Two angular-contact bearings hold the foot of an upright ball screw in a lift. Downward load goes into their housing; this part keeps them from being pulled out upward.

- Datum: the screw's axis, at the top face of the housing's round boss.
- The boss is 48 mm across, with four M4 threads on a 38 mm circle, at 45 degrees to the housing's sides.
- The outer rings are 28 mm across and end level with the boss.
- Through the middle turns the screw, 16 mm across, with the bearing's inner ring of about 17 mm. Neither may be touched.
- Greatest upward pull: 950 N, when the lift is driven down on to an obstacle.
- 13 mm of free height above: there the lower edge of an upright panel reaches 2 mm in over the boss's rim, on one side.
- Greasy, indoors. One in each machine, 200 machines a year.

A pull of 950 N on the outer ring has to reach four screws close by. A flat ring is enough, laser-cut from 3 mm aluminium sheet and tumbled so that no burr lies between it and the bearing.

Its 24 mm bore decides the rest. It laps 2 mm over the outer ring all round, and still leaves 4 mm to the turning screw and more than 3 to the inner ring. Outside it matches the boss, at 48 mm.

The push acts at about 13 mm radius and the screws at 19. Held at four points, the ring bends most midway between them. Cut there into halves, each half takes 475 N; the push acts on average 8.28 mm from the cut and its two screws hold at 13.43, so the lever is 5.15 mm. The cut passes through the ring twice, each time 12 mm wide: 475 × 5.15 / (2 × 12 × 3² / 6) = 68 MPa. The alloy yields at about 160, so thicker sheet would gain nothing.

The part in FreeCAD (millimetres):

```python
"""Bearing cap."""

import math
import FreeCAD as App
import Part
from FreeCAD import Vector

JOURNAL_D = 12
FOOT_BEARING = (JOURNAL_D, 28, 8)
BOSS_D = 48
CAP_T = 3
CAP_PCD = 38
CLEAR = {3: 3.4, 4: 4.5, 5: 5.5, 6: 6.6}


def polar(radius, angles):
    return [(radius * math.cos(math.radians(a)), radius * math.sin(math.radians(a))) for a in angles]


CAP_HOLES = polar(CAP_PCD / 2, (45, 135, 225, 315))


def cylinders(points, d):
    return [Part.makeCylinder(d / 2, CAP_T, Vector(x, y, 0)) for x, y in points]


cap = Part.makeCylinder(BOSS_D / 2, CAP_T)
cap = cap.cut(cylinders([(0, 0)], FOOT_BEARING[1] - 4))
cap = cap.cut(cylinders(CAP_HOLES, CLEAR[4]))

result = cap
Part.show(result)
```
